A horizontal beam that carries nail chucks rides up and down between vertical guide bars. Design its end blocks, 40 a year.

Datums: the guide plane's centre and the beam's top edge. The beam is two bars, 30 mm thick, spanning 28 to 58 mm behind the guide plane. One occupies 0 to 45 mm below the top edge, the other 55 to 100 mm. Their ends stop 45 mm short of the portal's side plate.

Guide faces stand 54.1 mm in front of and behind the plane. Each side needs an 8 x 40 mm bronze strip, centred 21 mm from the side plate, over a 1 mm shim, with 0.1 mm play and M6 screws.

The guides end 217 mm below the top edge; the beam drops up to 70 mm. It weighs about 80 kg, centred 26 mm behind the plane, and springs in the plane press it down. It can land on stops 75 mm behind the plane, 1.3 kN each.

Guide face to centre is 54.1 mm. Take off 0.1 play, 8 strip and 1 shim, and the block must be 90 mm deep. Bright flat bar in S235 comes close enough, because the shims take up the rest after welding. So the block is only sawn, drilled and tapped.

It is 40 mm wide, which leaves 5 mm to the side plate. The guides allow 217 - 70 = 147 mm of height; 140 mm keeps the whole strip on them at the lowest point.

Tipping is worst on the stops: 1300 N x 0.075 m, less 390 N x 0.026 m of weight, is 87 Nm a block. Over the 90 mm between screw rows that is 1.0 kN, little for the strips.

Each face has two M6 holes, 14 mm deep, set 4 mm outward of centre to match the strip. Both beam bars overlap the inner face by 17 mm for welding.

The model, in FreeCAD:

```python
"""Beam slide. The origin is the middle of its foot, 140 mm below the beam's top edge; x points to the side plate."""

import FreeCAD as App
import Part
from FreeCAD import Vector

SIDES = (-1, 1)
PITCH = {4: 0.7, 5: 0.8, 6: 1, 8: 1.25, 10: 1.5, 12: 1.75, 16: 2, 18: 1, 20: 2.5}  # ISO coarse; M18 x 1 for sensors
RAM_HALF = 860
RAM_GAP = 60
RAM_WEB = 15
RAM_FACE = RAM_GAP / 2 + RAM_WEB
STRIP_X = 844
CHUCK_BAR_HALF = 820
BEAM_SLIDE, BEAM_STRIP_SCREWS = (RAM_HALF - CHUCK_BAR_HALF, 2 * RAM_FACE, 140), (25, 115)


def drill(shape, diameter, spots, way, depth):
    return shape.cut([Part.makeCylinder(diameter / 2, depth, Vector(*spot), Vector(*way)) for spot in spots])


def tap(shape, size, spots, way, depth):
    """A blind thread; its core hole goes three pitches deeper."""
    shape = drill(shape, size, spots, way, depth)
    return drill(shape, round(size - PITCH[size], 1), spots, way, depth + 3 * PITCH[size])


width, depth, height = BEAM_SLIDE
slide = Part.makeBox(width, depth, height, Vector(-width / 2, -depth / 2, 0))
for s in SIDES:
    slide = tap(slide, 6, [(STRIP_X - RAM_HALF + width / 2, s * depth / 2, z) for z in BEAM_STRIP_SCREWS], (0, -s, 0), 14)

result = slide
Part.show(result)
```
